A row of curved covers hides the blower and cables under a simulator's display. Heights are from the hall floor; radii from the row's own centre.

- The outside stands upright at radius 2,706. Covers follow one another every 14.65°, with a visible gap.
- The deck lies at 2,420; the lower edge must not rub on it.
- Each cover is bonded to the curved edge of a foot, radius 2,698, from 2,435 to 2,455 high.
- Above hangs a spherical shell, radius 3,050 about height 4,650, centred 100 mm behind the row's centre. The cover must reach about 3,180 and draw in towards the shell without touching it.
- It comes off with its foot for service, and gets kicked.
- Flame-retardant. 144 a year.

The upright wall alone could be bent, but drawing in the top of a curved wall makes a surface that a bent sheet cannot follow. So the cover is vacuum-formed in ABS V0, and all twelve in a machine come from one mould.

The wall is 8 mm thick, to stand up to kicks and to fill the space between the outside and the foot's edge. It runs from 2,427 mm, 7 mm above the deck, to 3,176 mm. Near the top a 45° bevel, bent to a 20 mm radius, brings the edge in towards the shell and stiffens it.

The side edges are trimmed parallel, 680 mm apart. On the upright face that leaves gaps of about 10 mm between covers; at the top of the bevel they narrow to about 4 mm outside and 1 mm inside. Across its width the cover bows only 21 mm, a shallow draw.

The part in CadQuery (millimetres):

```python
"""Plinth cover."""

import math
import cadquery as cq

DECK = 2420
SKIN = 8
PLINTH_R = 2706
PLINTH_FOOT = DECK + 7
PLINTH_TOP = 3180
PLINTH_BEVEL = 28
PLINTH_STEP = 29.3
BEND_R = 20
BEYOND = 20


def sin(degrees):
    return math.sin(math.radians(degrees))


def tan(degrees):
    return math.tan(math.radians(degrees))


PLINTH_HALF = round((PLINTH_R - PLINTH_BEVEL - 12) * sin(PLINTH_STEP / 4))

# Centre of the bend between the upright skin and its 45 degree bevel
bend_x = PLINTH_R - BEND_R
bend_z = PLINTH_TOP - PLINTH_BEVEL - BEND_R * tan(22.5)
outer = BEND_R * sin(45)
inner = (BEND_R - SKIN) * sin(45)

# End of the bevel, beyond the top of the cover
end_x = PLINTH_R - PLINTH_BEVEL - BEYOND
end_z = PLINTH_TOP + BEYOND

skin = (
    cq.Workplane("XZ")
    .moveTo(PLINTH_R, PLINTH_FOOT - BEYOND)
    .lineTo(PLINTH_R, bend_z)
    .tangentArcPoint((bend_x + outer, bend_z + outer), relative=False)
    .lineTo(end_x, end_z)
    .lineTo(end_x - SKIN * sin(45), end_z - SKIN * sin(45))
    .lineTo(bend_x + inner, bend_z + inner)
    .tangentArcPoint((PLINTH_R - SKIN, bend_z), relative=False)
    .lineTo(PLINTH_R - SKIN, PLINTH_FOOT - BEYOND)
    .close()
    .revolve(40, (0, 0, 0), (0, 1, 0))
    .rotate((0, 0, 0), (0, 0, 1), -20)
)

bounds = cq.Workplane("XY", origin=(0, 0, PLINTH_FOOT)).box(
    2 * PLINTH_R,
    2 * PLINTH_HALF,
    PLINTH_TOP - 4 - PLINTH_FOOT,
    centered=(False, True, False),
)

result = skin.intersect(bounds)
```
